- Keeps a robot's cables off a hollow reducer shaft that spins at up to 3,750 rpm round them. It turns with the forearm.
- Datum: the reducer's output face, z = 0, with z toward the forearm.
- The forearm is screwed onto that face. Its bore is 30, with a recess 33.6 across and 1.4 deep at the face.
- The spinning shaft is 24 across where it stands 1 out of the face. Its 19 bore runs back to z = -68, with screw heads to z = -71.
- Cables: a bundle of seven lines, 11 across, each 4 mm at most. Their plugs, up to 9 × 11, pass the shaft's bore before this part is fitted.
- It must come off without cutting or unplugging the far end of the cables.
- Greasy air, no load; 2,000 a year.

The plugs are already through when this tube goes on, so it has to open. A slit runs along one side, 0.7 mm wide near the head and 2.2 at the tip. PA6 is springy enough to be spread over the lines one by one, and it slides well on greasy cable.

Outside, the tube is 18.2 mm at the head and tapers to 16.9, which leaves 0.4 mm or more to the spinning bore. The wall is 1.3 mm, so at the tip 14.3 mm are left for the 11 mm bundle. The taper is also the draft for the mould. The tip lies at z = -77, 6 mm beyond the last screw heads, so the cables leave it clear of them.

Fixing costs no screws: a lip 33.2 across and 1.4 thick is clamped between forearm and reducer. Inside the lip the head is hollowed 2.7 mm deep and bridges the shaft's end with 1.7 mm to spare. The mouth is flared for the cables.

The model, in FreeCAD:

```python
"""Roll guard tube."""

import FreeCAD as App
import Part
from FreeCAD import Vector

BOND = 0.1  # clearance of the head in the forearm's bore, off its radius; this tube is not glued
FORE_HOLE = 30
ROLL_GUARD = (FORE_HOLE, 4, 18.2, 77, 1.3)  # head, seat, d, length, wall
ROLL_LIP, ROLL_SLIT = (33.2, 1.4), (0.7, 2.2)  # the roll's is clamped by its lip under the forearm, and is slit, so that it goes round the harness after the plugs have passed the bore


def revolved(profile):
    """A body of revolution about Z, from (radius, z) points."""
    points = [Vector(r, 0, z) for r, z in profile]
    section = Part.Face(Part.makePolygon(points + points[:1]))
    return section.revolve(Vector(0, 0, 0), Vector(0, 0, 1), 360)


def guard_profile(guard):
    """Outside and inside, from the lip down; z = 0 is the underside of the lip, and the tube runs to -z."""
    head, seat, d, length, wall = guard
    head, tube = head / 2 - BOND, d / 2
    tip = tube - 0.009 * (length - seat)
    # its head bridges the end of the reducer's input shaft
    lip, thick = ROLL_LIP[0] / 2, ROLL_LIP[1]
    outside = [(head - 0.3, seat), (head, thick), (lip - 0.05, thick), (lip, 0), (head - wall, 0), (head - wall - 0.1, seat - wall), (tube, seat - wall), (tip, -length)]
    inside = [(tube - wall + 1, seat), (tube - wall, seat - 1), (tip - wall, -length)]
    return outside, inside


def guard_tube(guard):
    """The tube, before it is slit."""
    outside, inside = guard_profile(guard)
    return revolved(outside + inside[::-1])


narrow, wide = ROLL_SLIT
head, seat, d, length, wall = ROLL_GUARD
tube = guard_tube(ROLL_GUARD)

side = [(wide / 2, -length), (narrow / 2, 0), (narrow / 2 + 0.1, seat)]
points = [Vector(0, y, z) for y, z in side + [(-y, z) for y, z in side[::-1]]]
slit = Part.Face(Part.makePolygon(points + points[:1])).extrude(Vector(-head, 0, 0))

result = tube.cut(slit)
Part.show(result)
```
